The hub joins a camera bracket to a motor's rotor and runs on two bearings. Zero is its underside, where the rotor cup seats; up is positive.

The bracket sits at +3.4 mm. Its four M2 screws, 2.3 mm deep, stand at 45°, 135°, 225° and 315°, its 2 mm pins at 22.5° (locating) and 202.5°. The cup, 1 mm thick with a 17.24 mm bore, needs centring; four M1.6 × 3 screws hold it from below at 0°, 100°, 180° and 270°. All are on a 10.6 mm radius.

Bearings, 15 mm outside and 4 mm wide, start at −9.1 and −2.4 mm. Their outer rings are 13.8 inside, inner rings 11.4 outside. A 14.8 mm wave spring, 1.9 mm high, pushes the upper one up with 32 N. Both sit on a fixed 10 mm spindle, its tip at +3.1 mm. A 13.6 mm circlip on it, from +1.9 to +2.5 mm, stops the upper inner ring through a 0.3 mm shim.

Fixed parts surround it: a 29 mm opening above, an 18 mm bore below −2.8 mm with its floor at −9.4 mm.

Loads: 102 N sideways at the bracket, 19 N axially. 10,000 yearly.

Two bearing seats, the cup's seat and the output face must agree, so I turn all four in one chucking, in free-cutting brass C360.

Between the bearings 2.7 mm is free, and the spring takes 1.9 mm. The remaining 0.8 mm is a ledge. It rests on the lower outer ring and takes a push, and the spring stands on it. Its 13.2 mm bore clears the inner rings. The push, 19 N, shears its root at about 0.5 MPa; the spring's 32 N passes through it into the ring.

The upper seat is 15.01 mm, so that ring can slide under the spring. The lower is 15.02 mm, with room for a little glue that keeps the bearing in during handling. A press fit would pinch such thin rings.

The sleeve is 17.2 mm outside: a 1.1 mm wall, 0.4 mm clear of the fixed bore. It ends at −8.8 mm, 0.6 mm above the floor.

The 25 mm flange leaves 0.9 mm outside the M2 threads and a 2 mm gap to the opening. The second pin gets a radial slot.

The model, in build123d:

```python
"""Output hub."""

import math
from build123d import *

HEIGHT = 18.5
EDGE = 0.2  # broken edges
LEAD_IN = 0.3
MOUNT_SQUARE = 15
HOLE_R = MOUNT_SQUARE / math.sqrt(2)
MOUNT_D = 2
MOUNT_ANGLES = (45, 135, 225, 315)
SCREW_D = 1.6
SCREW_ANGLES = (0, 100, 180, 270)
DOWEL_D, DOWEL_TRAVEL = 2, 0.6  # a seat and a radial slot for ISO 2338 pins
HUB_DOWEL_ANGLE = 22.5
MOUTH = 0.1  # chamfer of tapped and reamed holes
TIP_SINK = 0.3  # the fixed spindle's tip stays under the output face, clear of the load's bracket
COLLAR_L = 0.6
CLIP_T = 0.6
CLIP_Z = HEIGHT - TIP_SINK - COLLAR_L - CLIP_T
SHIM_T = 0.3
BEARING_OD = 15
BEARING_W = 4
WAVE_FITTED = 1.9
LEDGE_D, LEDGE_T = 13.2, 0.8
UPPER_BEARING_Z = CLIP_Z - SHIM_T - BEARING_W
LEDGE_Z = UPPER_BEARING_Z - WAVE_FITTED - LEDGE_T
LOWER_BEARING_Z = LEDGE_Z - BEARING_W
HUB_D, HUB_T = 25, 3.4
HUB_Z = HEIGHT - HUB_T
HUB_RECESS_D, HUB_RECESS_DEPTH = 16, 1.2
UPPER_SEAT_D, LOWER_SEAT_D = BEARING_OD + 0.01, BEARING_OD + 0.02  # H7 to slide, G7 to bond: a press fit would pinch the thin rings
SLEEVE_D, SLEEVE_L = 17.2, HUB_Z - LOWER_BEARING_Z - LEAD_IN
ON_FLOOR = (Align.CENTER, Align.CENTER, Align.MIN)


def polar(r, angle, z=0):
    return r * math.cos(math.radians(angle)), r * math.sin(math.radians(angle)), z


def pattern(angles, z=0, r=HOLE_R):
    return [polar(r, angle, z) for angle in angles]


def rims(part, *circles):
    """The round edges about the axis with these (diameter, z)."""
    return [e for e in part.edges().filter_by(GeomType.CIRCLE) for d, z in circles if abs(2 * e.radius - d) < 1e-3 and (e.arc_center - Vector(0, 0, z)).length < 1e-3]


def mounting_holes(face, dowel_angle, depth):
    """What a mounting face loses for the host's bracket: four M2 holes, a dowel seat and a slot opposite."""
    with BuildPart() as holes:
        for angle, d in [*((angle, MOUNT_D) for angle in MOUNT_ANGLES), (dowel_angle, DOWEL_D)]:
            with Locations(Plane(polar(HOLE_R, angle, face.origin.Z), z_dir=face.z_dir)):
                Cylinder(d / 2, depth, align=ON_FLOOR)
                Cone(d / 2 + MOUTH, d / 2, MOUTH, align=ON_FLOOR)
        with BuildSketch(Plane(polar(-HOLE_R, dowel_angle, face.origin.Z), x_dir=polar(1, dowel_angle), z_dir=face.z_dir)):
            SlotCenterToCenter(DOWEL_TRAVEL, DOWEL_D)
        extrude(amount=depth)
    return holes.part


ledge, seat_top = LEDGE_Z - HUB_Z, HUB_T - HUB_RECESS_DEPTH
holes = mounting_holes(Plane((0, 0, HUB_T), z_dir=(0, 0, -1)), HUB_DOWEL_ANGLE, HUB_T)
with BuildPart() as hub:
    Cylinder(HUB_D / 2, HUB_T, align=ON_FLOOR)
    with Locations((0, 0, -SLEEVE_L)):
        Cylinder(SLEEVE_D / 2, SLEEVE_L, align=ON_FLOOR)
    Hole(LEDGE_D / 2)
    for d, floor, top in ((LOWER_SEAT_D, -SLEEVE_L, ledge), (UPPER_SEAT_D, ledge + LEDGE_T, seat_top), (HUB_RECESS_D, seat_top, HUB_T)):
        with Locations((0, 0, floor)):
            Cylinder(d / 2, top - floor, align=ON_FLOOR, mode=Mode.SUBTRACT)
    chamfer(rims(hub, (HUB_D, HUB_T), (HUB_RECESS_D, HUB_T)), EDGE)
    chamfer(rims(hub, (UPPER_SEAT_D, seat_top), (LOWER_SEAT_D, -SLEEVE_L), (SLEEVE_D, -SLEEVE_L)), LEAD_IN)
    add(holes, mode=Mode.SUBTRACT)
    with Locations(*pattern(SCREW_ANGLES, HUB_T)):
        Hole(SCREW_D / 2, HUB_T)

result = hub.part
```
